- Forms the lower end of a suction tool and presses a 7 × 4.5 mm capacitor into a circuit board.
- Above: a tool body 26.5 mm across, with a 16 mm recess 5.5 mm deep in its lower face (z 0). Vacuum arrives at the recess's floor, 6 mm off the axis.
- Below: a rubber suction pad 9.8 mm across, whose back lies at z −10.3. Its stem is 4.2 mm thick and 4 mm long, with a hole through it.
- Low components stand close round the capacitor, so the end should be slim.
- Up to 150 N upward, at every insertion; indoors.
- 200 a year.

The nose closes the body, leads vacuum to the pad and takes the push. All of that is round, so it is turned in one piece from 303 stainless steel, which cuts well and needs no coating where parts and boards rub past.

A 16.06 mm spigot presses into the body's 16 mm recess. It is 4.5 mm long, so 1 mm stays open above it and the off-centre vacuum can reach the middle. A 3 mm collar as wide as the body bears on its face and passes the insertion force.

Below the collar the nose narrows to 10 mm, about the width of the 9.8 mm pad, and its edge is chamfered 0.4 mm. One 4 mm bore does two jobs: it carries the vacuum and holds the pad's stem by 0.2 mm of squeeze. The end face that remains is 54 mm², so 150 N gives only 2.8 MPa.

CAD program (build123d, mm):

```python
"""Vacuum nose. The body's lower face, z 0 in the brief, lies at z = -52 here."""

from types import SimpleNamespace as Sizes
from build123d import *

PRESS = 0.06  # interference of a pressed spigot: twice its turned tolerance
VACUUM = Sizes(d=26.5, collar=(10, 3.5), neck=7, cone=10, top=-12, low=-52, ring=3, nose=(10, 7.3), flower_z=-22.5, flower=(4, 10, 1.6), flower_deep=3, label=(12, -36))
VACUUM_INSIDE = Sizes(spigot=(16, 4.5), recess=5.5, seat=-19.5, ejector=(6, 10), seals=(-13, -18.5), outlet=4, duct=(6, 3), pad=(9.8, 2, 4), nest=1)
PAD_Z = VACUUM.low - VACUUM.ring - VACUUM.nose[1]


def outline(points):
    """A closed outline through (x, y), or (x, y, radius) at a rounded corner."""
    flat = [p[:2] for p in points]
    if sum(a[0] * b[1] - b[0] * a[1] for a, b in zip(flat, flat[1:] + flat[:1])) < 0:
        flat.reverse()
    with BuildSketch() as sketch:
        Polygon(*flat, align=None)
        for x, y, radius in (p for p in points if len(p) == 3):
            fillet(sketch.vertices().sort_by_distance((x, y, 0))[0], radius)
    return sketch.sketch


def half_section(points):
    """Half of a turned section through (r, z), or (r, z, chamfer)."""
    corners = []
    for before, here, after in zip(points[-1:] + points[:-1], points, points[1:] + points[:1]):
        at = Vector(here[:2])
        if len(here) == 3:
            corners += [tuple(at + (Vector(other[:2]) - at).normalized() * here[2])[:2] for other in (before, after)]
        else:
            corners.append(here)
    return Plane.XZ * outline(corners)


v, inside = VACUUM, VACUUM_INSIDE
spigot, stem = (inside.spigot[0] + PRESS) / 2, inside.pad[2] / 2
top, under = v.low + inside.spigot[1], v.low - v.ring
with BuildPart() as nose:
    revolve(half_section([(stem, top), (spigot, top, 0.4), (spigot, v.low), (v.d / 2, v.low), (v.d / 2, under, 0.3),
                          (v.nose[0] / 2, under), (v.nose[0] / 2, PAD_Z, 0.4), (stem, PAD_Z)]), Axis.Z)

result = nose.part
```
